We need the stiffener for a wrist brace, worn on the palm side of a small adult's arm during hand therapy. It keeps the wrist from bending while a machine moves the fingers.

Take the bend line at the wrist as datum. Toward the elbow the arm's underside runs straight. Toward the fingers it turns 9 degrees, toward the back of the hand. The stiffener lies between the brace fabric and a sewn lining that reaches 40 mm from the datum toward the fingers and 94 mm toward the elbow, and is 40 mm wide with its seams.

It must take 1 N m of wrist bending without a permanent set. Nothing on it may cut the cloth or press a point into the arm. Expect sweat and indoor temperatures. 150 a year.

The load is a bending moment on a flat strip, so width and thickness decide. At 22 x 2 mm the section modulus is 22 x 4 / 6 = 14.7 mm3, and 1 N m gives 68 MPa. Aluminium 5052-H32 yields at about 190 MPa, stands up to sweat and takes a cold bend.

The strip is laser-cut from 2 mm sheet and gets one 9 degree bend on the brake, with a 3 mm inside radius. No tooling is needed for 150 a year.

From the bend, 30 mm run toward the fingers and 84 mm along the forearm, where there is more length to spread the reaction. That leaves 10 mm of lining beyond each end and 9 mm on each side for the seams.

All four corners are rounded to 9 mm, so the ends are nearly half round and can't work through the cloth. Tumbling takes off the cut edges.

The part in FreeCAD (millimetres):

```python
"""Stay. X runs from the bend line toward the elbow, Z away from the arm: down is toward the back of the hand."""

import math

import FreeCAD as App
import Part
from FreeCAD import Vector

STAY_W, STAY_T, STAY_LEGS, STAY_BEND, STAY_R = 22, 2, (30, 84), 9, 3


def bent_strip(legs, angle, radius, thick):
    """Side view of a strip along +X whose other leg, toward -X, is folded down by angle."""
    def corner(r, run, turn=angle):
        a = math.radians(turn)
        return Vector(-run * math.cos(a) - r * math.sin(a), 0,
                      -radius - run * math.sin(a) + r * math.cos(a))

    def bend(r):
        return Part.Arc(corner(r, 0, 0), corner(r, 0, angle / 2), corner(r, 0)).toShape()

    long_leg = Part.makePolygon([Vector(0, 0, 0), Vector(legs[1], 0, 0),
                                 Vector(legs[1], 0, thick), Vector(0, 0, thick)])
    short_leg = Part.makePolygon([corner(radius + thick, 0), corner(radius + thick, legs[0]),
                                  corner(radius, legs[0]), corner(radius, 0)])
    return Part.Face(Part.Wire([long_leg, bend(radius + thick), short_leg, bend(radius)]))


side = bent_strip(STAY_LEGS, STAY_BEND, STAY_R, STAY_T)
stay = side.translated(Vector(0, -STAY_W / 2, 0)).extrude(Vector(0, STAY_W, 0))
corners = [e for e in stay.Edges if abs(e.Length - STAY_T) < 0.001]
stay = stay.makeFillet(STAY_W / 2 - 2, corners)

result = stay
Part.show(result)
```
